This deck closes a 1 m survey boat and carries its outside fittings. From the bow: x aft, y starboard, z up from the hull joint, in mm.

- Hull flange, bonded: edge from x 9, ±190 at 470, ±285 from 650 to 833, ±193 at 998.
- Satellite antennas, 82 round: (209, 0, 27), (924, 0, 76).
- Aerials, up to 520 tall, 30 N at the tip: (466, ±98, 61), (873, ±146, 22).
- Camera, 121 round: (382, 30, 61). Radar, facing forward: (372, −65, 80).
- Lamps: (484 and 806, ±144, 44). Button: (894, 89, 61).
- Handle ends, 150 N each: (128, ±74, 24), (949, ±67, 42).
- Cable sockets: (954, ±109, 35), on a face that looks aft and leans 37° from vertical.
- Lid posts: (577 and 833, ±102, 80.5).
- Membrane vents, 14 round, each over an 8 mm hole: (705, ±103, 80.5).
- Dowels in the hull's flange, 3 round, which place the deck: (15, 0, 0), (992, 0, 0).
- Bonded under the skin: ABS doublers 6 thick at the aerials, and tapped aluminium plates 5 thick at the antennas, aerials, cable sockets and handle ends.

A 277 x 150 plate and a 164 x 162 equipment rack must pass the hatch. Sun, rain and spray; 200 a year.

At 200 a year a part this large suits vacuum forming, and ASA stands the sun. The sheet is drawn into a hollow tool, so the outside, where the fittings sit, is the exact face. The wall is 2.5 mm.

The camera, the button and the two front aerials want a height of 61, so a raised trunk runs down the middle. Its sides lean 38° from vertical, which releases the tool and gives the lamps a face. The two rear aerials sit at z 22, so each gets a pocket 46 long cut into the trunk's side, with 3° of draft. The radar has a pod of its own, and the aft antenna a round pedestal. The pod's front is upright, 38 high, so that the radar looks level ahead, and a vertical draw would give it no draft. The tool's draw therefore leans by 1.3°, so that the deck moves slightly aft as it comes down out of the tool. This gives the front 1.3° and takes as much from the faces that look aft: the pedestal keeps 1.4°, the rim 1.5° and the pockets 1.7°.

30 N at the tip of a 520 aerial is 15.6 N m at its foot, too much for 2.5 mm of ASA alone. The doublers lead it into the deck's corners and keep the skin to 25 MPa.

The hatch's rim stands at 80.5, nearly 20 above the trunk, so water on deck runs past it. The opening is 350 x 172 and leaves 11 a side for the plate and 5 for the rack. Holes are drilled square to each sloping face after the router has trimmed the edge.

The part in CadQuery (millimetres):

```python
"""Deck."""

import math
import cadquery as cq

WALL = 2.5
GLUE_LINE = 0.14  # between the flanges of hull and deck
DOWELS = [(15, 0), (992, 0)]
DOWEL_D = 3
BLEND = 4  # the usual small radius on the shells
SIDES = (-1, 1)  # port, starboard
FLANGE = (9, 470, 190, 0.62, 0.61)
WING = [(499, 190, 80), (650, 285, 70), (833, 285, 60), (918, 195, 50), (998, 193, 28)]  # x, y and radius of each corner
SIDE_DECK, SIDE_DECK_TOP = (27, 470, 174, 0.6, 0.62), (38, 470, 168, 0.6, 0.62)
BEVEL_FOOT, BEVEL_TOP = (-20, 470, 203, 0.62, 0.62), (84, 470, 139, 0.6, 0.62)
SIDE_DECK_Z = (-12, 40)
GNSS_X = (209, 924)
FOREDECK = cq.Location((GNSS_X[0], 0, 27), (0, -2, 0))
TRUNK_FOOT, TRUNK_CROWN, TRUNK_FOOT_Z, TRUNK = (230, 470, 169, 0.84, 0.66), (316, 470, 130, 0.83, 0.42), 12, 61
BACK_TOP, BACK_SLOPE = 935, 37
BACK = cq.Location((BACK_TOP, 0, TRUNK), (0, 90 - BACK_SLOPE, 0))  # its x runs down the slope
POD_X, POD_Y, POD_WIDE, POD_TOP, POD_LONG, POD_RADIUS = 372, -65, 60, 99, 70, 20
PEDESTAL_D, PEDESTAL_TOP = 90, 76
AERIAL_X, AERIAL_Y, NICHE_X, NICHE_Y = 466, 98, 873, 146
NICHE_LONG, NICHE_BACK, NICHE_FLOOR = 46, 130, 22
LID = (457, 585, 123, 0.55, 0.56)
LID_END = 858
COAMING_GAP, COAMING_TOP = 7, 80.5
HATCH, HATCH_END, HATCH_RADIUS = (482, 565, 86, 0.6, 0.6), 832, 14  # the opening under the lid
KNOBS = [(x, side * 102) for x in (577, 833) for side in SIDES]
VENT_X = 705
VENT_Y = 103
VENT_HOLE = 8


def pos(x, y, z=0):
    return cq.Location((x, y, z))


def turn(angle):
    return cq.Location((0, 0, 0), (0, 0, angle))


GNSS_SEATS = [FOREDECK, pos(GNSS_X[1], 0, PEDESTAL_TOP)]
GNSS_BOLTS = 74
AERIAL_SEATS = [pos(AERIAL_X, AERIAL_Y, TRUNK), pos(AERIAL_X, -AERIAL_Y, TRUNK), pos(NICHE_X, -NICHE_Y, NICHE_FLOOR), pos(NICHE_X, NICHE_Y, NICHE_FLOOR)]
N_HOLES = 18.2
AERIAL_HOLE = 16.5
CAMERA = pos(382, 30, TRUNK)
CAMERA_BOLTS = 80
RADAR = cq.Location((POD_X, POD_Y, 80), (0, -90, 0))
BUTTON = pos(894, 89, TRUNK)
LAMP_X, LAMP_Z = (484, 806), 44
TRUNK_SLOPE = math.degrees(math.atan2(TRUNK + 1 - TRUNK_FOOT_Z, TRUNK_FOOT[2] - TRUNK_CROWN[2]))


def on_trunk_side(x, side, z):
    y = side * (TRUNK_FOOT[2] - (z - TRUNK_FOOT_Z) / math.tan(math.radians(TRUNK_SLOPE)))
    return cq.Location((x, y, z), (-side * TRUNK_SLOPE, 0, 0))


LAMPS = [on_trunk_side(x, side, LAMP_Z) for side in SIDES for x in LAMP_X]
SOCKETS = [BACK * pos(32, side * 109) for side in SIDES]
SOCKET_HOLES = 26
BOW_HANDLE, BOW_HANDLE_Y = FOREDECK * pos(-81, 0), 74
STERN_HANDLE, STERN_HANDLE_Y = BACK * pos(24, 0), 67
HANDLE_SCREWS = 13
HANDLE_ENDS = [BOW_HANDLE * pos(0, side * BOW_HANDLE_Y) * turn(90) for side in SIDES] + [STERN_HANDLE * pos(0, side * STERN_HANDLE_Y) for side in SIDES]


def nosed(shape, z, corners):
    """A closed outline at height z, round in front and straight from corner to corner behind the shoulders."""
    nose, shoulder, half, blunt, full = shape
    fore = shoulder - full * (shoulder - nose)
    line = (
        cq.Workplane("XY", origin=(0, 0, z))
        .moveTo(nose, 0)
        .bezier([(nose, -blunt * half), (fore, -half), (shoulder, -half)], includeCurrent=True)
    )
    for x, y in [*corners, (shoulder, half)]:
        line = line.lineTo(x, y)
    return line.bezier([(fore, half), (nose, blunt * half), (nose, 0)], includeCurrent=True).wire()


def outline(shape, z, end):
    """A closed outline at height z, round in front and square at x = end."""
    return nosed(shape, z, [(end, -shape[2]), (end, shape[2])])


def drawn_in(shape, at_nose, at_sides=None):
    return (shape[0] + at_nose, shape[1], shape[2] - (at_nose if at_sides is None else at_sides), *shape[3:])


def mound(foot, z0, crown, z1, inset=0.0, ends=(1040, 1040)):
    """The solid between two outlines, with its sloping sides moved in by inset."""
    nose, sides, end = (inset * math.hypot(1, run / (z1 - z0)) for run in (crown[0] - foot[0], crown[2] - foot[2], ends[1] - ends[0]))
    wires = [outline(drawn_in(shape, nose, sides), z, x - end).val() for shape, z, x in zip((foot, crown), (z0, z1), ends)]
    return cq.Workplane(obj=cq.Solid.makeLoft(wires, True))


def creases(body, where):
    """The edges at which two faces of body meet at an angle, and whose middle lies where asked."""
    shape = body.val()
    found = []
    for edge in shape.Edges():
        middle = edge.positionAt(0.5)
        if not where(middle):
            continue
        faces = edge.ancestors(shape, "Face").Faces()
        if len(faces) == 2 and faces[0].normalAt(middle).getAngle(faces[1].normalAt(middle)) > math.radians(2):
            found.append(edge)
    return found


def blend(body, radius, where):
    return body.newObject(creases(body, where)).fillet(radius)


def trim(body, place):
    """Takes off all that lies above the XY plane of place."""
    return body.cut(cq.Workplane(cq.Plane(place)).rect(4000, 4000).extrude(2000))


def radar_pod(inset):
    """Its front is upright for the radar; the tool's draw leans 1.3 degrees to release it."""
    height = 60 - inset
    arch = cq.Sketch().trapezoid(POD_WIDE + 8 - 2 * inset, height, 85).vertices(">Y").fillet(POD_RADIUS - inset)
    pod = (
        cq.Workplane("YZ", origin=(POD_X + inset, POD_Y, POD_TOP - inset - height / 2))
        .placeSketch(arch)
        .extrude(POD_LONG + 20)
    )
    pod = trim(pod, cq.Location((POD_X + POD_LONG, 0, TRUNK), (0, 75, 0)) * pos(0, 0, -inset))
    pod = blend(pod, 12 - inset, lambda p: p.z > 50 and p.x > POD_X + 10)
    return blend(pod, BLEND + 2 - inset, lambda p: p.z > 50)


def pedestal(inset):
    drum = cq.Solid.makeCone(PEDESTAL_D / 2 + 4 - inset, PEDESTAL_D / 2 - inset, PEDESTAL_TOP + 8 - inset, cq.Vector(GNSS_X[1], 0, -8))
    return cq.Workplane(obj=drum).edges(">Z").fillet(BLEND - inset)


def coaming(inset):
    rim = mound(drawn_in(LID, COAMING_GAP - 0.5), TRUNK - 10, drawn_in(LID, COAMING_GAP + 1), COAMING_TOP + 1, inset, (LID_END - COAMING_GAP + 0.5, LID_END - COAMING_GAP - 1))
    rim = trim(rim, pos(0, 0, COAMING_TOP - inset))
    rim = blend(rim, 9 - inset, lambda p: TRUNK < p.z < COAMING_TOP - 5)
    return rim.faces(">Z").edges().fillet(BLEND - inset)


def niche(inset):
    floor = cq.Sketch().rect(NICHE_LONG + 2 * inset, 80).vertices().fillet(8 + inset)
    return (
        cq.Workplane("XY", origin=(NICHE_X, NICHE_BACK - inset + 40, NICHE_FLOOR - inset))
        .placeSketch(floor)
        .extrude(50, taper=-3)
        .faces("<Z")
        .edges()
        .fillet(2 + inset)
    )


def deck_skin(inset=0.0):
    """The deck as one solid, from its flange up; inset gives the room inside it."""
    low, high = SIDE_DECK_Z
    inboard = lambda p: p.z > 0 and p.x < 1000
    foredeck = cq.Plane(FOREDECK)
    root = BLEND - 1 + 0.8 * inset  # the sheet stays a little thicker where it first touches the tool

    skin = mound(SIDE_DECK, low + 2, SIDE_DECK_TOP, high - 2, inset)
    skin = skin.intersect(mound(BEVEL_FOOT, low, BEVEL_TOP, high, inset, (1030, 1030)))
    skin = blend(skin, 8 - inset, lambda p: 0 < p.z < 25 and p.x < 1000)
    skin = trim(skin, FOREDECK * pos(0, 0, -inset))
    skin = blend(skin, 12 - inset, lambda p: abs(foredeck.toLocalCoords(p).z + inset) < 0.1 and p.x < 470 and p.z < high - 3)

    skin = skin.union(mound(TRUNK_FOOT, TRUNK_FOOT_Z, TRUNK_CROWN, TRUNK + 1, inset, (1020, 1020)))
    skin = trim(skin, pos(0, 0, TRUNK - inset))
    skin = trim(skin, cq.Location((1010, 0, 0), (0, 90, 0)))
    skin = blend(skin, 10 - inset, lambda p: p.z > TRUNK - 5 and p.x < 1000)
    skin = blend(skin, 8 + inset, inboard)
    skin = trim(skin, BACK * pos(0, 0, -inset))
    skin = blend(skin, 5 - inset, inboard)

    skin = skin.union(radar_pod(inset).add(pedestal(inset)).add(coaming(inset)))
    skin = trim(skin, cq.Location((0, 0, -5), (180, 0, 0)))
    skin = blend(skin, root, inboard)

    skin = skin.union(cq.Workplane("XY", origin=(500, 0, WALL - inset - 5)).box(1100, 700, 10))
    skin = blend(skin, root, lambda p: 0 < p.x < 1000 and abs(p.y) < 300)

    pocket = niche(inset)
    skin = skin.cut(pocket).cut(pocket.mirror("XZ"))
    return blend(skin, BLEND + 1 - inset, lambda p: abs(p.x - NICHE_X) < NICHE_LONG and NICHE_BACK - 10 < abs(p.y) < 185 and p.z > 5)


def grid(across):
    return [pos(x * across / 2, y * across / 2) for x in SIDES for y in SIDES]


def ring(diameter, count, start=0):
    return [turn(start + k * 360 / count) * pos(diameter / 2, 0) for k in range(count)]


GNSS_SCREWS = [seat * at for seat in GNSS_SEATS for at in ring(GNSS_BOLTS, 4, 45)]
AERIAL_SCREWS = [seat * at for seat in AERIAL_SEATS for at in grid(N_HOLES)]
SOCKET_SCREWS = [seat * at for seat in SOCKETS for at in grid(SOCKET_HOLES)]
CAMERA_SCREWS = [CAMERA * at for at in ring(CAMERA_BOLTS, 3)]
HANDLE_BOLTS = [end * pos(side * HANDLE_SCREWS / 2, 0) for end in HANDLE_ENDS for side in SIDES]
POSTS = [pos(x, y, COAMING_TOP) for x, y in KNOBS]
VENTS = [pos(VENT_X, side * VENT_Y, COAMING_TOP) for side in SIDES]
DECK_HOLES = [(3.4, GNSS_SCREWS + AERIAL_SCREWS + SOCKET_SCREWS), (4.5, CAMERA_SCREWS + HANDLE_BOLTS), (10.5, POSTS), (AERIAL_HOLE, AERIAL_SEATS), (16.5, LAMPS + [RADAR]), (19.5, [BUTTON]), (22, SOCKETS), (25, GNSS_SEATS + [CAMERA]),
              (DOWEL_D + 0.2, [pos(x, y, WALL) for x, y in DOWELS]), (VENT_HOLE, VENTS)]


def within_flange():
    corners = [(x, -y) for x, y, r in WING] + [(x, y) for x, y, r in WING[::-1]]
    body = nosed(FLANGE, -200, corners).extrude(400)
    for x, y, r in WING:
        body = (
            body.edges("|Z")
            .filter(lambda e: abs(e.Center().x - x) < 0.01 and abs(abs(e.Center().y) - y) < 0.01)
            .fillet(r)
        )
    return body


def hatch():
    return outline(HATCH, COAMING_TOP - 2 * WALL, HATCH_END).extrude(4 * WALL).edges("|Z and >X").fillet(HATCH_RADIUS)


deck = trim(deck_skin(), cq.Location((0, 0, GLUE_LINE / 2), (180, 0, 0)))
deck = deck.cut(deck_skin(WALL)).intersect(within_flange()).cut(hatch())
for size, places in DECK_HOLES:
    deck = deck.cut(cq.Workplane("XY").pushPoints(places).cylinder(2 * WALL + 1, size / 2))

result = deck
```
